A console needs a door over its electrical gear; 120 a year.

Positions are from the middle of the console's front face, heights above the ground. The opening is 446 mm wide and runs from height 32 to 648. Soft foam strips behind its edges reach 3 mm into it. Two 6 mm hinge pins stand 208 mm to the right and 9 mm behind the face; they're pressed into their lugs once the door is in place. The lower one rises from a lug that ends at height 35; the upper one hangs from a lug that begins at 646.5. On the left, at height 358, a catch lug reaches in to 196 mm from the middle; its front is 17 mm behind the face, and the closed door rests on it. The lock is a quarter-turn type for a 22 mm hole, with a 48 mm cam that grips behind this lug.

The door opens past a right angle and carries an M4 earth stud. When it's open, someone may lean on its free edge with 100 N.

A shallow tray gives thin sheet its stiffness and makes the hinge eyes as well. It's S235, 1.5 mm thick, laser-cut and bent on four sides: 440 x 610 mm, which leaves 3 mm all round.

The tray is 18 mm deep. Its face stands 1 mm proud while its rear edge meets the catch lug. The side flanges stop 4 mm short of the ends, so the corners need no welding.

The pins run in 6.2 mm holes, drilled in line through the top and bottom flanges. From that axis the bent edge sweeps 14.4 mm, and the opening's edge is 15 mm away, so the door clears it as it turns. It only brushes the foam, which begins 12 mm from the axis and gives way by the 2.4 mm. Leaning on the open door adds about 70 N sideways at each pin, or 8 MPa in the flange.

The lock sits 165 mm left of the middle, which puts 17 mm of its cam behind the lug. The earth stud's hole is in the hinge-side flange, where its lead moves least.

The model, in CadQuery:

```python
"""Door."""

import cadquery as cq

DOOR_W = 440
DOOR_Z = (35, 645)
DOOR_DEPTH = 18
DOOR_T = 1.5
DOOR_PROUD = 1
HINGE_AT = (208, 9)
HINGE_PIN_D = 6
LOCK_AT = (-165, 358)
PANEL_HOLE_D = 22
DOOR_EARTH = (9, 120)

face, bend = -DOOR_PROUD, 2 * DOOR_T
right, (low, high) = DOOR_W / 2, DOOR_Z

# The front with its side flanges
sides = (
    cq.Workplane("XY", origin=(0, face, low + bend + 1))
    .box(DOOR_W, DOOR_DEPTH, high - low - 2 * (bend + 1), centered=(True, False, False))
    .edges("|Z and <Y")
    .fillet(bend)
    .faces(">Y or <Z or >Z")
    .shell(-DOOR_T)
)

# The front with its top and bottom flanges
ends = (
    cq.Workplane("XY", origin=(0, face, low))
    .box(DOOR_W - 2 * (bend + 1), DOOR_DEPTH, high - low, centered=(True, False, False))
    .edges("|X and <Y")
    .fillet(bend)
    .faces(">Y or <X or >X")
    .shell(-DOOR_T)
)

hinge_pin = (
    cq.Workplane("XY", origin=(*HINGE_AT, low))
    .circle((HINGE_PIN_D + 0.2) / 2)
    .extrude(high - low)
)
lock = (
    cq.Workplane("XZ", origin=(0, face, 0))
    .center(*LOCK_AT)
    .circle((PANEL_HOLE_D + 0.4) / 2)
    .extrude(-DOOR_T)
)
earth = (
    cq.Workplane("YZ", origin=(right, *DOOR_EARTH))
    .circle(4 / 2)
    .extrude(-DOOR_T)
)

result = sides.union(ends).cut(hinge_pin).cut(lock).cut(earth)
```
